- The operator moves a grinder's table by this wheel. No more than 30 N at its handle must give 1.5 N m on the shaft.
- Yearly need: 200.
- Datum: the shaft's shoulder, 20 mm in diameter. In front of it is a seat of 16 mm with a 5 mm key; a nut bears 12 mm in front of the shoulder.
- Behind the shoulder, a coil spring of 33.2 mm outside diameter pushes the wheel forwards. It stands on a 35 mm washer on a fixed flange of 112 mm diameter, 24 mm behind the shoulder.
- Under power, shaft and wheel slide 9 mm back. They must stop there against a fixed nose of 27 mm diameter, which ends 9 mm behind the shoulder at rest. Up to 276 N pulls them back.
- The bought handle has an M6 stud, 10 mm long.
- Surroundings: abrasive dust, oily hands.

At 30 N the handle needs a radius of at least 1,500 / 30 = 50 mm; I take 52. The rim's middle lies on the same radius, so the handle's boss grows straight out of it.

The dished shape, with a round 17 mm rim, comes from a sand mould in grey iron, and only the hub and the boss are machined. The wheel is chromed.

A recess of 35.5 mm in the back of the hub takes in the spring as the wheel slides back. Its floor is level with the shaft's shoulder, so after 9 mm it lands on the fixed nose and ends the travel. The hub's back is 14 mm behind the shoulder, which leaves 1 mm to the flange at that point.

Without a guard, the wheel crushes fingers that grip its rim: the 16.5 mm between rim and flange close to 7.5 mm as it slides back, under up to 276 N less the spring's push. So I ask the flange's designer for a fixed guard ring round the 121 mm rim, 125 mm inside and reaching 25 mm forwards from the flange, to the rim's middle, so that no finger gets behind it. The ring is 13 mm wider inside than the flange, so it needs a floor of 2 mm sheet, screwed to the flange's face. A 90 mm hole in the floor clears the hub, and 5.5 mm stay free behind the rim when the wheel is back. The rim turns in the ring with 2 mm to spare all round, and the web is closed, so that no finger gets through from the front either. Until the ring is on, the wheel must not be slid under power.

The keyed bore is 12 mm long. Around the recess the hub keeps a wall of about 7 mm, and the web is at least 8 mm thick there.

The model, in build123d:

```python
"""Table handwheel. z runs forwards along the shaft, whose shoulder is at z = 38."""

import math
from build123d import *

HERE = Location()
CUT = Mode.SUBTRACT
SKIN = 2  # stock on the machined faces of small castings


def polar(radius, degrees):
    return radius * math.cos(math.radians(degrees)), radius * math.sin(math.radians(degrees))


HAND_HUB = (24, 50)
HAND_HANDLE = (*polar(52, -85), 48)
HAND_SHOULDER = 38
HAND_SEAT = 16
HAND_RECESS = 35.5
HAND_RIM = (52, 39, 8.5)  # the flange still needs a guard ring round it, 125 inside


def ends(size):
    return (-size, size) if isinstance(size, (int, float)) else sorted(size)


def block(xs, ys, zs, mode=Mode.ADD, r=0, along=Axis.Z):
    """A block between limits (one number: that far each way), its edges along one axis rounded."""
    limits = [ends(size) for size in (xs, ys, zs)]
    with BuildPart() as feature:
        with Locations(tuple(sum(pair) / 2 for pair in limits)):
            Box(*(high - low for low, high in limits))
        if r:
            fillet(feature.edges().filter_by(along), r)
    add(feature.part, mode=mode)


def spun(corners, mode=Mode.ADD, at=HERE, r=0):
    """A section of (diameter, z) turned about z."""
    with BuildPart() as feature:
        with BuildSketch(Plane.XZ) as section:
            Polygon(*[(d / 2, z) for d, z in corners], align=None)
            if r:
                fillet([v for v in section.vertices() if v.X > 0], r)
        revolve(axis=Axis.Z)
    add(at * feature.part, mode=mode)


def steps(start, *lengths, mode=Mode.ADD, at=HERE, lead=0):
    """A stepped shaft or bore along z from start: (diameter, up to z), ...; lead chamfers both ends."""
    corners = []
    for d, end in lengths:
        corners += [(d, start), (d, end)]
        start = end
    (d0, z0), (d1, z1) = corners[0], corners[-1]
    if lead:
        corners = [(d0 - 2 * lead, z0), (d0, z0 + lead), *corners[1:-1], (d1, z1 - lead), (d1 - 2 * lead, z1)]
    spun([(0, z0), *corners, (0, z1)], mode, at)


def bore(start, *lengths, at=HERE):
    steps(start, *lengths, mode=CUT, at=at)


def keyway_top(d, wide):
    """From the axis of a hub, DIN 6885."""
    return d / 2 + 0.4 * wide + 0.3


def keyed_bore(d, wide, zs):
    bore(zs[0], (d, zs[1]))
    block((0, keyway_top(d, wide)), wide / 2, zs, CUT)


def dished_wheel(section, rim, handle, boss):
    """A cast handwheel: its web of (diameter, z), its rim (radius, z, half thickness), and the boss for its handle."""
    radius, z, half = rim
    with BuildPart() as wheel:
        spun(section, r=2.5)
        with Locations((0, 0, z)):
            Torus(radius, half)
        spun([(0, z), (boss + 1, z), (boss, handle[2] + SKIN), (0, handle[2] + SKIN)], at=Pos(*handle[:2], 0))
    return wheel.part


def table_handwheel_casting():
    back, front = HAND_HUB[0] - SKIN, HAND_HUB[1] + SKIN
    section = [(0, back), (66, back), (104, 32), (104, 43), (88, 43), (85, 37), (66, 32), (51, 32), (48, front), (0, front)]
    return dished_wheel(section, HAND_RIM, HAND_HANDLE, 13)


with BuildPart() as wheel:
    add(table_handwheel_casting())
    bore(-13, (6, 0), (16, SKIN), at=Pos(*HAND_HANDLE))
    bore(0, (90, HAND_HUB[0]), (HAND_RECESS, HAND_SHOULDER))  # the spring's seat
    bore(HAND_HUB[1], (54, HAND_HUB[1] + SKIN))
    keyed_bore(HAND_SEAT, 5, (HAND_SHOULDER, HAND_HUB[1]))

result = wheel.part
```
